Half of a griddle, 299 mm wide and 555 mm deep, is heated from below by this burner with 5.9 kW of propane. Taking the centre of its air mixer's mouth as datum, with distances to the rear: the mixer's 22 mm spigot reaches from 28 to 64 mm; the plate spans 114 to 669 mm, 109 mm above; a cross rail supports the burner at 544 mm, 12.5 mm below the axis; a closing foot carries the burner's other end at 135 mm, 50 mm to the left; and a pilot flame crosses 160 mm back at that same side. The fire-box wall stands 86 mm to the right. Metal temperature is about 350 °C, and each range takes two, so 4,000 a year.

One pilot has to light the whole burner, so the ports form a single row: up the left leg from the pilot, round a U, and back down the right leg.

The body is 304 stainless tube, 25 mm outside with a 1.5 mm wall, so its 22 mm bore fits the mixer's spigot and it stands 350 °C without scaling away. It stays straight to 69 mm, past the spigot's end, then swings 50 mm to the right. The legs are 100 mm apart and the U has a 50 mm radius, twice the tube's diameter. The right leg's outside is 62.5 mm from the axis, clear of the wall.

There are 95 ports of 2.8 mm, 585 mm² in all, or about 10 W/mm². They lie about 10 mm apart, with one 18 mm gap where the U starts. The first is at 160 mm, in the pilot's flame. The tube is bent, then drilled in a jig. Lighting across that gap and evenness over the plate are still to be tested.

The part in FreeCAD (millimetres):

```python
"""Griddle burner."""

from math import atan2, cos, radians, sin, tan
import FreeCAD as App
import Part
from FreeCAD import Vector

BURNER_WALL = 1.5
GRIDDLE_TUBE = 25
BELL_L = 28
U_R = 50
U_REAR = 630
U_END = 135
FLAME_PORT = 2.8
FIRST_PORT = 160
GRIDDLE_PORTS = [*[(x, y) for x, first in ((U_R, 200), (-U_R, FIRST_PORT)) for y in range(first, U_REAR - U_R, 10)],
                 *[(U_R * cos(radians(a)), U_REAR - U_R + U_R * sin(radians(a))) for a in range(3, 180, 12)]]

# The tube jogs sideways between the corners (0, 82) and (U_R, 170)
jog = atan2(U_R, 170 - 82)
setback = U_R * tan(jog / 2)
dx, dy = setback * sin(jog), setback * cos(jog)

# Straights and arcs through the corner points.
p1 = Vector(0, BELL_L, 0)
p2 = Vector(0, 82 - setback, 0)
p3 = Vector(dx, 82 + dy, 0)
p4 = Vector(U_R - dx, 170 - dy, 0)
p5 = Vector(U_R, 170 + setback, 0)
p6 = Vector(U_R, U_REAR - U_R, 0)
p7 = Vector(-U_R, U_REAR - U_R, 0)
p8 = Vector(-U_R, U_END, 0)
mid1 = p2 + Vector(U_R * (1 - cos(jog / 2)), U_R * sin(jog / 2), 0)
mid2 = p5 - Vector(U_R * (1 - cos(jog / 2)), U_R * sin(jog / 2), 0)

GRIDDLE_BURNER = Part.Wire([
    Part.LineSegment(p1, p2).toShape(),
    Part.Arc(p2, mid1, p3).toShape(),
    Part.LineSegment(p3, p4).toShape(),
    Part.Arc(p4, mid2, p5).toShape(),
    Part.LineSegment(p5, p6).toShape(),
    Part.Arc(p6, Vector(0, U_REAR, 0), p7).toShape(),
    Part.LineSegment(p7, p8).toShape(),
])


def sweep_circle(radius):
    profile = Part.Wire([Part.makeCircle(radius, p1, Vector(0, 1, 0))])
    return GRIDDLE_BURNER.makePipeShell([profile], True, False)


burner = sweep_circle(GRIDDLE_TUBE / 2).cut(sweep_circle(GRIDDLE_TUBE / 2 - BURNER_WALL))

# Flame ports through the top wall only
ports = [Part.makeCylinder(FLAME_PORT / 2, GRIDDLE_TUBE, Vector(x, y, 0)) for x, y in GRIDDLE_PORTS]

result = burner.cut(ports)
Part.show(result)
```
